- Half of the hard rim on one side of a foam toy quadcopter, the half on top in flight. Knocks and pulls on nose and tail should end in it, not in the foam.
- Datum: disc centre, z = 0 at the seam, +z to the top in flight. The part lies on the −y side; angles run from the nose toward −y. Span 16.5° to 150°.
- Foam: edge at radius 120 mm, seat at z = 0.8. Out to radius 117.7 mm it can rise above the seat. At the four screws it has 3.6 mm holes for posts, and pockets 4.9 mm wide that run out to the rim.
- The other half has four screw floors at z = −4 to −5, at radius 113.3 mm and 22.9°, 66.6°, 111.9° and 146.5°, for 1.4 × 5 mm screws.
- It also has seven ledges, from radius 123.3 mm outward, with catching faces at z = −2.6, at 23°, 44°, 67°, 90°, 112°, 129.5° and 146°.
- Posts of the nose and tail covers, 3.2 mm thick, stand at (108.2, −21.3) and (−106.3, −40.2). Between foam and cover z = 0.4 to 1.7 is free there, and on from each post to the nearest of the four screws.
- A side emitter, an infrared lamp 3 mm thick, lies at 83° with its axis at z = −1.15 and shines outward across the seam.
- Yearly need: 100,000.

PP, injection moulded with a 0.8 mm skin, suits a part that snaps shut once and is then knocked for life.

Four 3.2 mm posts run down to z = −4 and meet the other half's screw floors. Their 1.1 mm pilot holes are 4.8 mm deep, for the 4 mm of screw that enters.

Seven hooks, 4 mm wide and 0.86 mm thick, keep the seam shut: four beside the screws and three between them. Each barb overlaps its ledge by 0.55 mm and bends over a free length of 3.65 mm: 1.5 × 0.86 × 0.55/3.65² = 5.3 % strain, which PP stands at assembly. A slot through the face above each barb lets the mould form it without a slide.

At both ends a 1.2 mm thick lug runs on from the last ear and closes round the cover's post in a 3.3 mm eye. A pull on nose or tail thus reaches the rim.

The part in CadQuery (millimetres):

```python
"""Upper arc B."""

from math import cos, radians, sin
import cadquery as cq

SIDES = (1, -1)
WALL = 1
SKIN = 0.8
DRAFT, FINE_DRAFT = 1, 0.6
PILOT_D = 1.1
CLEAR_D = 1.5
POST_D = 3.2
PILOT_DEPTH = 4.8
FOAM_R = 120
UPPER_SEAT = 0.8
DISC_R = 125
ARC_IN_R = 117
ARC_FROM = 16.5
ARC_TO = 150
EARS = (22.9, 66.6, 111.9, 146.5)
EAR_PITCH_R = 113.3
UPPER_EAR_R = 2.1
EAR_JOINT = 4
HOOKS, SLOT_R, SLOT_L = (23, 44, 67, 90, 112, 129.5, 146), 123.1, 5.6
UPPER_IN_R, HOOK_W, BARB, LEDGE_H, HOOK_PLAY = 118, 4, 0.75, 2.6, 0.25
HOOK_CATCH = -LEDGE_H - HOOK_PLAY
SIDE_EYE_AT = 83
SIDE_EYE_H = 1.15
EYE_WINDOW_D = 3.4
LUG_SEAT, LUG_EYE_D = 0.4, 6.4
TAIL_SCREWS = [(x, s * y) for x, y in ((-104.2, 10.7), (-106.3, 40.2)) for s in SIDES]
NOSE_SCREWS = [(108.2, s * 21.3) for s in SIDES]


def polar(r, angle):
    return r * cos(radians(angle)), r * sin(radians(angle))


def turned(body, angle):
    return body.rotate((0, 0, 0), (0, 0, 1), angle)


def rect(x0, x1, y0, y1):
    return cq.Workplane("XY").center((x0 + x1) / 2, (y0 + y1) / 2).rect(x1 - x0, y1 - y0)


def discs(d, *centres):
    return cq.Workplane("XY").pushPoints(centres or [(0, 0)]).circle(d / 2)


def drafted(plan, z0, z1, draft=DRAFT):
    """The plan raised from height z0 to z1; it narrows toward z1 by the draft."""
    body = plan.extrude(abs(z1 - z0), taper=draft)
    if z1 < z0:
        body = body.mirror("XY")
    return body.translate((0, 0, z0))


EAR_PLACES = [polar(EAR_PITCH_R, a) for a in EARS]


def ear_plan(r, inner):
    """An ear of the arc, blended into its inner edge."""
    x, y, k = inner - 1.7, r + 1.5, 1.5 * sin(radians(45))
    return (
        cq.Workplane("XY")
        .moveTo(EAR_PITCH_R, -r)
        .lineTo(x, -r)
        .threePointArc((x + k, -y + k), (x + 1.5, -y))
        .lineTo(inner + 1, -y)
        .lineTo(inner + 1, y)
        .lineTo(x + 1.5, y)
        .threePointArc((x + k, y - k), (x, r))
        .lineTo(EAR_PITCH_R, r)
        .threePointArc((EAR_PITCH_R - r, 0), (EAR_PITCH_R, -r))
        .close()
    )


def arc_body(seat, bend, inset, inner, start, end):
    """The rim's section, solid, from radius inner outward, revolved from angle start to end;
    seat is where it lies on the foam, bend the radius of its edge."""
    r, top = DISC_R - inset, seat + SKIN - inset
    knee = (r - 0.05, top - bend + inset)
    body = (
        cq.Workplane("XZ")
        .moveTo(r, 0)
        .lineTo(inner, 0)
        .lineTo(inner, top)
        .lineTo(DISC_R - bend - 0.1, top)
        .tangentArcPoint(knee, relative=False)
        .close()
        .revolve(end - start, (0, 0, 0), (0, 1, 0))
    )
    return turned(body, start)


# the curved channel with its end walls, and the ears
top = UPPER_SEAT + SKIN
arc = (
    arc_body(UPPER_SEAT, WALL, 0, UPPER_IN_R, ARC_FROM, ARC_TO)
    .cut(arc_body(UPPER_SEAT, WALL, SKIN, ARC_IN_R - 1, ARC_FROM + 0.4, ARC_TO - 0.4))
    .cut(drafted(discs(2 * FOAM_R + 0.8), 0, UPPER_SEAT))
)
ear = drafted(ear_plan(UPPER_EAR_R, UPPER_IN_R), UPPER_SEAT, top, 0)
for a in EARS:
    arc = arc.union(turned(ear, a))

# The lugs that carry an upper arc on from its end ears, with eyes round the posts of nose and tail.
lug_ends = [(EARS[0], ARC_FROM + 1.5, NOSE_SCREWS[0]), (EARS[-1], ARC_TO - 1.5, TAIL_SCREWS[2])]
for ear_at, end, post in lug_ends:
    corners = [polar(EAR_PITCH_R, ear_at), polar(UPPER_IN_R, ear_at), polar(UPPER_IN_R + 0.2, end), post]
    lug = cq.Workplane("XY").polyline(corners).close().offset2D(UPPER_EAR_R + 0.1)
    arc = arc.union(drafted(lug, LUG_SEAT, top, 0))
    arc = arc.union(drafted(discs(LUG_EYE_D, post), LUG_SEAT, top, 0))
arc = arc.cut(drafted(discs(POST_D + 0.1, NOSE_SCREWS[0], TAIL_SCREWS[2]), LUG_SEAT, top, 0))

# Posts with pilot holes and a lead-in.
arc = (
    arc.union(drafted(discs(POST_D, *EAR_PLACES), UPPER_SEAT, -EAR_JOINT, FINE_DRAFT))
    .cut(drafted(discs(PILOT_D, *EAR_PLACES), -EAR_JOINT, -EAR_JOINT + PILOT_DEPTH, FINE_DRAFT))
    .cut(drafted(discs(CLEAR_D, *EAR_PLACES), -EAR_JOINT, -EAR_JOINT + 0.3, 35))
)

# The hooks, and the slots through the arc, which leave the hooks' barbs standing.
root, catch, tip = UPPER_SEAT + 0.3, HOOK_CATCH, HOOK_CATCH - 1.5
hook = (
    cq.Workplane("XZ")
    .polyline([
        (SLOT_R - SKIN - 0.05, root),
        (SLOT_R - SKIN + 0.05, tip),
        (SLOT_R + 0.1, tip),
        (SLOT_R + BARB, catch - 0.3),
        (SLOT_R + BARB, root),
    ])
    .close()
    .extrude(HOOK_W, both=True)
    .intersect(drafted(rect(FOAM_R, DISC_R, -HOOK_W / 2, HOOK_W / 2), root, tip))
)
barb_slot = drafted(rect(SLOT_R, SLOT_R + WALL, -SLOT_L / 2, SLOT_L / 2), top, HOOK_CATCH)
for a in HOOKS:
    arc = arc.union(turned(hook, a)).cut(turned(barb_slot, a))

# The opening on the rim's seam through which a side emitter shines.
r, x0, x1 = EYE_WINDOW_D / 2, DISC_R - SKIN - 0.4, DISC_R + 1
eye_window = (
    cq.Workplane("YZ", origin=(x0, 0, -SIDE_EYE_H))
    .circle(r)
    .extrude(x1 - x0)
    .union(drafted(rect(x0, x1, -r, r), -SIDE_EYE_H - 2, -SIDE_EYE_H, 0))
)
arc = arc.cut(turned(eye_window, SIDE_EYE_AT))

result = arc.mirror("XZ")
```
